A toy quadcopter's radio board needs a 2.4 GHz aerial with 50 m of range, inside the foam body.

- Datum: the solder hole at the board's underside; z up, y toward the nose.
- The hole is 0.7 mm wide, through a 1 mm board.
- A plastic rim crosses the way forward at y 9.4 to 10.8, with its top at z 1.4.
- The foam's ceiling is at z 6.5, and its front wall at y 33.
- A 6 mm post stands 5 mm to the right of the hole's line, at y 6.8.
- It has to keep its shape through hard landings.
- 50,000 a year, soldered with the board's other parts.

A quarter wave at 2.44 GHz is 300 / 2.44 / 4 = 30.7 mm. Upright, that would pass far through the 6.5 mm ceiling, so the wire rises and then lies forward.

The legs are 4.5 and 28 mm to the corner. With the 1.5 mm bend the centreline is 31.9 mm long, and 30.9 mm of it is above the board. At 4.5 mm the wire clears the plastic rim by 2.8 mm and the foam above by 1.7 mm.

Tinned copper wire of 0.6 mm enters the 0.7 mm hole, solders readily and holds its bend. One bend on a wire former makes the part. Nothing on the wire stops it in the hole, and 0.1 mm of play over 1 mm of depth lets the far end sink by about 2.8 mm. So a jig has to hold the long leg forward, with its underside 3.2 mm above the board's top, until the solder has set. A printed aerial would need board area of its own, and this costs a few centimetres of wire. Range still has to be tested in the finished craft.

CAD program (build123d, mm):

```python
"""Aerial. It starts at the brief's datum, but its long leg lies along x here, which is the brief's y, toward the nose."""

from build123d import *

AERIAL_D, AERIAL_LEGS, AERIAL_BEND = 0.6, (4.5, 28), 1.5  # a quarter wave at 2.4 GHz above the board

# Bent wire that lies in the hull's bay
up, out = AERIAL_LEGS
with BuildPart() as aerial:
    with BuildLine() as line:
        FilletPolyline((0, 0, 0), (0, 0, up), (out, 0, up), radius=AERIAL_BEND)
    with BuildSketch():
        Circle(AERIAL_D / 2)
    sweep(path=line.wire())

result = aerial.part
```
